This piece closes the front left corner of an office printer beside one paper drawer, and is part of the fire enclosure around mains equipment. Take the printer's front face, its left face and the piece's lower end as datum. Like pieces follow above and below at 113 mm pitch with seams of at least 1 mm, and the corner's 25 mm round runs through them all. The drawer's front begins 69 mm from the left; a side cover, flush with the left face, begins 45 mm back. The frame's steel front plate lies 34.5 mm back, is 1.5 mm thick, and starts 14 mm from the left. It has 4.5 mm holes at 45 mm from the left, 28 and 84 mm up, reached from behind. The piece bears only its own weight and knocks. Two go into each printer, 24,000 a year.

A visible, rounded, flame-rated corner at this volume suits injection moulding in black PC-ABS V0, with a 2.5 mm wall and an edge gate. It is 68 mm wide, 112 mm high and 44 mm deep, which leaves at least 1 mm to each neighbour.

In plan it is an L. The front leg is 12 mm deep. The side leg runs back past the steel plate, and since the plate starts 14 mm in, I keep that leg 12 mm wide so that it passes with nearly 2 mm to spare. The back is open, so the part draws straight off its core, with 0.6 degrees of draft on the deep faces.

Two 7 mm bosses reach from the front wall to the plate. They take 3.5 mm tapping screws from behind, so no screw shows. Their holes are 3 mm at the mouth and cored down to the wall.

The part in CadQuery (millimetres):

```python
"""Cassette column. X runs right from the left face, Y up from the lower end, Z forward from the front face."""

from math import radians, tan
import cadquery as cq

WALL = 2.5
DRAFT = 1
DEEP_DRAFT = 0.6
SHEET = 1.5
BOSS = 7
DEEP_PILOT = 3
SEAM = 1
CORNER = 25
CASSETTE_PITCH = 113
SIDE_DEPTH = 12
COLUMN_X = -44
COLUMN_W = 68
COLUMN_SCREW_Y = 45
REAR_PLATE = -461
SPAN = 425
FRONT_PLATE = REAR_PLATE + SPAN
FRAME_FACE = FRONT_PLATE + SHEET
CASSETTE_COLUMN_H = CASSETTE_PITCH - SEAM


def cone(d, h, draft=DEEP_DRAFT):
    """d across at the back end, widening forward along Z."""
    return cq.Solid.makeCone(d / 2, d / 2 + h * tan(radians(draft)), h)


def column_screws(height):
    return [(COLUMN_SCREW_Y, height * k) for k in (0.25, 0.75)]


def column_form(height, w, width=COLUMN_W):
    return (
        cq.Workplane("XY", origin=(width / 2, height / 2, COLUMN_X))
        .rect(width - 2 * w, height - 2 * w)
        .extrude(-COLUMN_X - w, taper=DEEP_DRAFT)
        .faces(">Z")
        .edges("<X")
        .fillet(CORNER - w)
    )


def column(height, screws, width=COLUMN_W):
    side = (
        cq.Workplane("XY", origin=((SIDE_DEPTH + width + 9) / 2, height / 2, COLUMN_X))
        .rect(width + 9 - SIDE_DEPTH, height + 18)
        .extrude(-SIDE_DEPTH - COLUMN_X, taper=DRAFT)
    )
    boss_h = -WALL - FRAME_FACE
    points = cq.Workplane("XY", origin=(0, 0, FRAME_FACE)).pushPoints(screws)
    return (
        column_form(height, 0, width)
        .cut(column_form(height, WALL, width))
        .cut(side)
        .union(points.eachpoint(cone(BOSS, boss_h)))
        .cut(points.eachpoint(cone(DEEP_PILOT, boss_h, -DEEP_DRAFT)))
    )


result = column(CASSETTE_COLUMN_H, column_screws(CASSETTE_COLUMN_H))
```
